A small quadcopter holds its height by air pressure. Its sensor is a chip on the flight board, 2.5 x 2.0 mm and about 1.0 mm high, with a pressure port in its top. Propeller wash from the sides upsets the reading. This part surrounds the chip and carries a soft, air-permeable cover above it.

- Datum: centre of the chip on the board's surface.
- The cover is 4.5 mm square and must not touch the port.
- Keep within 3 mm of the centre in both directions, clear of other components.
- Slow pressure changes must still reach the chip.
- No load beyond the cover's own weight; it must stay on through vibration and falls.
- No force on the chip or its solder joints.
- 200,000 a year, placed by hand on a finished board.

The job is to break up gusts while letting slow pressure changes through, and open-cell foam does both. It also weighs next to nothing and cannot harm the chip. Die cutting suits a flat piece from sheet, and the sheet can come with adhesive, so placing it is a single step.

I make the outside 4.5 mm square to match the cover. The window is 2.9 x 2.5 mm, which leaves 0.2 to 0.25 mm round the chip, so foam never presses on it. That leaves frame strips of 0.8 and 1.0 mm, enough to handle and to stick down.

At 1.5 mm high the collar holds the cover about 0.5 mm above the port. Corners are rounded, 0.5 mm outside and 0.3 in the window, so the die has no sharp corners where thin foam would tear.

The model, in OpenSCAD:

```openscad
// Barometer collar.

$fn = 96;

INSIDE_ROUND = 0.3;
FOAM_W = 4.5;
FOAM_CORNER = 0.5;
FOAM_WINDOW = [2.9, 2.5];
FOAM_COLLAR_H = 1.5;

module rounded_rectangle(size, r) {
    offset(r = r)
        square([size[0] - 2 * r, size[1] - 2 * r], center = true);
}

linear_extrude(height = FOAM_COLLAR_H)
    difference() {
        rounded_rectangle([FOAM_W, FOAM_W], FOAM_CORNER);
        rounded_rectangle(FOAM_WINDOW, INSIDE_ROUND);
    }
```
